Design the cross frame that hangs a drone's pod from the front wing bolts. Yearly need: 40.

Coordinates: x from the centre plane, z up from the ground. The frame's front face is at y 94; the leg beam behind it starts at y 98.1.

- Outside: the pod's thin shell, about 65 half width inside, with its floor at z 224. Use the shared pod surface. The wing's saddle cuts everything above z 381.
- A beam carrying two bolts at x ±43, y 84, is bonded to the front face, z 368 to 381, and by its ends to the shell. A leg beam is bonded behind, below z 246.
- Passing through: a floor 84 wide with its underside at z 246; a camera 80 wide, z 264 to 314; signal leads at x ±51, z 283 to 299; a circuit board 86 wide at z 334; leads up to z 362.
- An equipment tray 104 wide needs support at z 326. Its two screw lugs, at x 43 to 52 on either side and z 310 to 326, are bonded to the rear face.

In a 3 g pull-up the two bolts together lift 340 N.

This is a flat ring with an irregular opening, bonded to the shell at its sides and belly. Birch plywood of 4 mm, cut by laser, gives the outline directly and bonds well.

The outline follows the shell's inside with 0.19 mm left for paste at the tightest place, the belly's rear edge. The shell widens forward and is thinner at its flanks, so the gap grows to about 0.75 mm at the front edge of the sides, and the paste has to fill it. One opening passes everything: 84.4 mm wide at the floor, up to 110 beside the camera and leads. The sides keep about 9 mm. Each carries 170 N in the pull-up, so 170/(9 × 4) is about 5 MPa of plain pull. The bolts sit 16 mm inboard of the sides' middles, which bends the ring. By their stiffness against the band above the opening, the sides take about a third of 170 × 16 = 2720 N mm, and 907/(4 × 9²/6) adds 17 MPa. The 22 MPa in all stays below the 30 or more that birch plywood bears. The bolts also stand 12 mm ahead of the frame's middle; the beam's ends, bonded to the shell, take that twist.

At z 318 to 326 the opening narrows to 88 mm. The two ears that this leaves carry the tray on their upper edges and its screw lugs on their rear faces. Above the opening, a band from z 367 to 381 backs the bolt beam over its full height. Below z 246 the frame is solid to the belly, which gives the leg beam a broad face to bond to.

The part in FreeCAD (millimetres):

```python
"""Main frame, drawn flat: y here is the brief's z, and z runs forward from the rear face at the brief's y 98."""

import math
import FreeCAD as App
import Part
from FreeCAD import Vector

GLUE = 0.19
THICK_PLY = 4
WING_UNDER = 382
POD = [(-395, 1.5, 283.5, 286.5, 285, 2, 2), (-385, 13, 276, 295, 285, 2.3, 2.1), (-365, 30.5, 263, 311, 286, 2.9, 2.3), (-345, 44.5, 252, 325, 288, 3.4, 2.5),
       (-324, 55.5, 243, 337, 290, 3.8, 2.7), (-303, 62.5, 236, 346, 292, 4, 2.9), (-260, 70, 228, 360, 296, 3.8, 3.1), (-190, 73, 222, 373, 299, 3.5, 3.2),
       (-100, 75, 221, 382, 301, 3.4, 3.2), (-10, 75.5, 221, 388, 303, 3.4, 3.2), (50, 71, 221, 399, 306, 3.6, 3.2), (110, 65, 223, 403, 312, 3.7, 3.2),
       (160, 56, 238, 403, 323, 3.7, 3.1), (222, 45, 283, 398, 344, 3.6, 2.8), (262, 36, 314, 385, 356, 3, 2.3), (285, 31.5, 327, 375, 358, 2.5, 2.1), (310, 28, 335, 368, 359, 2.3, 2)]
POD_DRAFT = 2
POD_WALL = 1.5
SADDLE_GAP = 1
FRAMES = dict(nose=-300, hatch=-4, main=94, leg=160, rear=230)  # front faces
FLOOR_Z = 246
TRAY_Z = 326
PASSAGE_Z = 367


def sin(a):
    return math.sin(math.radians(a))


def cos(a):
    return math.cos(math.radians(a))


def tan(a):
    return math.tan(math.radians(a))


def plate(wire, thickness):
    return Part.Face(wire).extrude(Vector(0, 0, thickness))


def pod_row(y):
    """The row at y, on curves that pass through the given rows and never overshoot them."""
    k = min(max(sum(row[0] <= y for row in POD) - 1, 0), len(POD) - 2)
    rate = lambda j, i: (POD[j + 1][i] - POD[j][i]) / (POD[j + 1][0] - POD[j][0])

    def slope(j, i):
        p, q = rate(max(j - 1, 0), i), rate(min(j, len(POD) - 2), i)
        return 2 * p * q / (p + q) if p * q > 0 else 0

    step = POD[k + 1][0] - POD[k][0]
    t = (y - POD[k][0]) / step
    return [(1 + 2 * t) * (1 - t) ** 2 * POD[k][i] + t * (1 - t) ** 2 * step * slope(k, i) + t * t * (3 - 2 * t) * POD[k + 1][i] + t * t * (t - 1) * step * slope(k + 1, i) for i in range(1, 7)]


def pod_point(y, angle):
    half, keel, crown, widest, above, below = pod_row(y)
    high, power = (crown - widest, above) if sin(angle) > 0 else (widest - keel, below)
    reach = (abs(cos(angle)) ** power + abs(sin(angle)) ** power) ** (-1 / power)
    x = half * reach * cos(angle)
    return Vector(x, y, widest + (high - abs(x) * tan(POD_DRAFT)) * reach * sin(angle))


def pod_ring(y, inset=0.0):
    """Points round the pod at y, from the crown, inset square to the skin."""
    points = []
    for angle in range(90, 450, 10):
        here, round_it = pod_point(y, angle), pod_point(y, angle + 0.5) - pod_point(y, angle - 0.5)
        out = Vector(round_it.z, 0, -round_it.x).normalize()
        flare = (pod_point(y + 2, angle) - pod_point(y - 2, angle)).dot(out) / 4
        points.append(here - out * (inset * math.hypot(1, flare)))
    return points


def ring_wire(points):
    across = Vector((points[1] - points[-1]).x / 2, 0, 0)
    curve = Part.BSplineCurve()
    curve.interpolate(Points=points + points[:1], Parameters=[float(i) for i in range(len(points) + 1)],
                      InitialTangent=across, FinalTangent=across)
    return Part.Wire([curve.toShape()])


SADDLE_Z = WING_UNDER - SADDLE_GAP
name = "main"
opening = [(42.2, FLOOR_Z), (42.2, 252), (54, 270), (55, 306), (44, 318), (44, TRAY_Z), (54, TRAY_Z), (54, 354), (44, PASSAGE_Z)]
top = SADDLE_Z
paste = GLUE

faces = zip(pod_ring(FRAMES[name], POD_WALL + paste), pod_ring(FRAMES[name] + THICK_PLY, POD_WALL + paste))
middle = pod_row(FRAMES[name])[3]
inner = [min(pair, key=lambda p: math.hypot(p.x, p.z - middle)) for pair in faces]
outline = ring_wire([Vector(p.x, p.z, 0) for p in inner])

corners = [Vector(x, z, 0) for x, z in opening + [(-x, z) for x, z in opening[::-1]]]
window = Part.makePolygon(corners + corners[:1])

result = plate(outline, THICK_PLY)
result = result.cut(Part.makeBox(200, 100, THICK_PLY, Vector(-100, top, 0)))
result = result.cut(plate(window, THICK_PLY))
Part.show(result)
```
